The hollow motor shaft of a robot's wrist joint carries everything that spins, up to 3,350 rpm. Positions are from its front end.

- Ball bearings 20 × 27 × 4 at 1.4 to 5.4 mm and 20.5 to 24.5 mm.
- Magnet ring, 22 mm bore, at 10.2 to 19.2 mm.
- Brake disc at 27.7 to 29.7 mm, with two flats 18.06 mm apart. It must slide a little; brake torque 0.3 N m.
- Encoder ring, 17 mm bore, on the last 2 mm before 35.2 mm.
- The gear's hub is held on the front by four M2 screws on a 15 mm circle. It must also clamp the front bearing's inner ring; the hub's face lies 0.3 mm before the datum, and its collar, 20.03 mm in bore, reaches over the shaft's front end to the ring at 1.4 mm.
- A 9 mm tube, which turns only slowly, runs through the middle. Its bearing, 9 × 14 × 4.5, ends at 35.2 mm, with a 9 × 13 × 3 seal in front of it. Both spin with the shaft.
- 360 a year.

So many seats on one axis call for a turned part with its bearing seats ground. I use 42CrMo4, because the wall gets thin at the rear and the brake disc slides on the steel.

The shaft is 35.2 mm long with a 10 mm bore round the 9 mm tube. Both outer bearing seats are 20.012 mm, a light press fit. Between them a 21.97 mm seat takes the magnet ring, which stops against a 25 mm collar.

The front end stays 0.3 mm away from the gear's hub, so the four M2 screws clamp the bearing's ring and not the shaft.

Behind the rear bearing the shaft drops to 19.5 mm and has two flats 18 mm apart, 0.06 mm less than the disc's. The tube's bearing and seal sit inside this end, which saves their length. The thinnest wall, about 1.5 mm, is under the encoder ring, beyond the brake disc, where no brake torque passes.

The part in CadQuery (millimetres):

```python
"""Small motor shaft. Its front end lies at z = 24.8 and its rear end at z = 60."""

import cadquery as cq

BOND = 0.05
PRESS = 0.012
CLAMP_GAP = 0.3  # hub, bearing cap and motor shaft stop short, so that their screws clamp even the narrowest rings of the bearings
WAVE_FITTED = 0.7

boss_z, cup, spline_w = 13.5, 6.5, 4.5
cam_pcd, cam_screw, cam_web = 15, (2, 6), 2.5
shaft_bore, tube_seal = 10, (9, 13, 3)
ball, tube_ball, stack_z, rotor_bore = (20, 27, 4), (9, 14, 4.5), 35.5, 22  # motor
plate_z, plate_t = 47.5, 3.5
brake_w, flats, ring_seat, board_z = 8.5, 18, 17, 63

bulkhead = boss_z + cup + spline_w
shaft_z = bulkhead + CLAMP_GAP
front_ball = bulkhead + 1.7
plate_top = plate_z + plate_t
rear_ball = plate_top - 1 - WAVE_FITTED - ball[2]
shaft_end = board_z - 3
tube_ball_z = shaft_end - tube_ball[2]
tube_seal_z = tube_ball_z - tube_seal[2]
PITCH = 0.4

bore, seat, nest = shaft_bore / 2, (ball[0] + PRESS) / 2, (tube_ball[1] - PRESS) / 2
shoulder, rotor = ball[0] / 2 + 0.9, (rotor_bore - 0.03) / 2
front, collar, brake, ring = front_ball + ball[2], stack_z - 0.5, ball[0] / 2 - 0.25, (ring_seat - BOND) / 2

shaft_profile = [
    (bore, shaft_z + 0.3), (bore + 0.3, shaft_z),
    (seat - 0.4, shaft_z), (seat, shaft_z + 0.4),
    (seat, front), (shoulder, front), (shoulder, collar - 1.5),
    (rotor + 1.3, collar - 1.5), (rotor + 1.5, collar - 1.3),
    (rotor + 1.5, collar - 0.2), (rotor + 1.3, collar),
    (rotor, collar), (rotor, rear_ball - 0.3), (rotor - 0.3, rear_ball),
    (seat, rear_ball), (seat, plate_top - 1), (brake, plate_top - 0.5),
    (brake, shaft_end - 2.3), (brake - 0.3, shaft_end - 2),
    (ring, shaft_end - 2), (ring, shaft_end - 0.2), (ring - 0.2, shaft_end),
    (nest + 0.3, shaft_end), (nest, shaft_end - 0.3),
    (nest, tube_ball_z), (tube_seal[1] / 2, tube_ball_z),
    (tube_seal[1] / 2, tube_seal_z), (bore, tube_seal_z),
]
shaft = cq.Workplane("XZ").polyline(shaft_profile).close().revolve(360, (0, 0), (0, 1))

# two flats drive the brake disc
shaft = shaft.cut(
    cq.Workplane("XY", origin=(0, 0, plate_top + 1))
    .pushPoints([(0, side * (flats / 2 + 2)) for side in (1, -1)])
    .box(ball[0], 4, brake_w, centered=(True, True, False))
)

# What drill and tap take out, from z = 0 upward.
m, length = cam_screw
thread = length - cam_web + 2 * PITCH
depth = thread + 2.5 * PITCH
r = (m - PITCH) / 2
cutter = (
    cq.Workplane("XZ")
    .polyline([(0, -0.5), (m / 2, -0.5), (m / 2, thread), (r, thread), (r, depth), (0, depth + 0.6 * r)])
    .close()
    .revolve(360, (0, 0), (0, 1))
)
shaft_threads = (
    cq.Workplane("XY", origin=(0, 0, shaft_z))
    .polarArray(cam_pcd / 2, 45, 360, 4)
    .eachpoint(lambda loc: cutter.val().moved(loc), useLocalCoordinates=True)
)

result = shaft.cut(shaft_threads)
```
